In a glass-loading table, four floor-level members each carry one bearing block of the shaft that swings the loading arms. Measured back from the rear face of a 160 mm high cross sill, and flush with it above and below, a tie meets one side at 620 mm, a 100 mm square post stands on top at 1580, the block is centred at 1900 and an M24 levelling foot stands below at 2050. The block sits on a 20 mm pad, its M20 bolts 190 mm either side of centre come 3 mm through that pad, and the shaft pushes forward or back with up to 81 kN at 150 mm above the member's top, with 5 kN down; 80 are needed a year, for a dry hall with glass dust.

The push, not the weight, sizes this member. At mid-height it makes 81 kN x 230 mm = 18.6 kN m.

I use S355 box tube, 100 x 160 x 8 mm, as high as the sill so that both faces run through. Its section modulus is about 153 cm³, so bending gives about 122 MPa and the push along the tube another 22. That leaves room for the welds to sill, tie, post and pad.

The tube is sawn to 2200 mm, which carries it 150 mm past the foot. Two 22 mm holes in the top wall let the tips of the block's bolts through. One 26 mm hole in the bottom wall gives the levelling foot's thread room to rise inside. Nothing else needs cutting, so saw, drill and paint are enough.

CAD program (FreeCAD, mm):

```python
"""Runner. Carries a main block, and with it the moment of the raised sheet.

Its origin is in the middle of the tube, at mid-height and 1100 mm behind the sill's rear face; y points back and z up.
"""

import FreeCAD as App
import Part
from FreeCAD import Vector

UP = Vector(0, 0, 1)
DOWN = Vector(0, 0, -1)
SIDES = (-1, 1)
CLEARANCE = {3: 3.4, 4: 4.5, 5: 5.5, 6: 6.6, 8: 9, 10: 11, 12: 13.5, 16: 17.5, 20: 22, 24: 26}
EDGING_W = 40
SILL = (100, 160, 4)
LEG = (150, 100, 4)
RUNNER = (100, 160, 8)
BAY = 1630
LEGS_Y = [EDGING_W + LEG[1] / 2 + k * BAY for k in range(4)]
RUNNER_Y0, RUNNER_L, RUNNER_FOOT_Y = LEGS_Y[2] + SILL[0] / 2, 2200, 5450
RUNNER_Y = RUNNER_Y0 + RUNNER_L / 2
PIVOT = (5300, 430)
MAIN_JOURNAL = (180, 190)
MAIN_BLOCK = dict(bore=MAIN_JOURNAL[0], height=130, width=120, length=460, foot=42, radius=122, ear=45, cap=(130, 16), bolt=(190, 20))


def drill(shape, d, depth, way, points):
    return shape.cut([Part.makeCylinder(d / 2, depth, Vector(*point), way) for point in points])


def rounded_bar(width, height, length, radius):
    bar = Part.makeBox(width, length, height, Vector(-width / 2, -length / 2, -height / 2))
    return bar.makeFillet(radius, [e for e in bar.Edges if e.BoundBox.YLength > length / 2])


def box_tube(size, length):
    width, height, wall = size
    outside = rounded_bar(width, height, length, 2 * wall)
    inside = rounded_bar(width - 2 * wall, height - 2 * wall, length, wall)
    return outside.cut(inside)


(width, height, wall), (place, bolt) = RUNNER, MAIN_BLOCK["bolt"]
runner = box_tube(RUNNER, RUNNER_L)
runner = drill(runner, CLEARANCE[24], wall, UP, [(0, RUNNER_FOOT_Y - RUNNER_Y, -height / 2)])
runner = drill(runner, CLEARANCE[bolt], wall, DOWN, [(0, PIVOT[0] + side * place - RUNNER_Y, height / 2) for side in SIDES])

result = runner
Part.show(result)
```
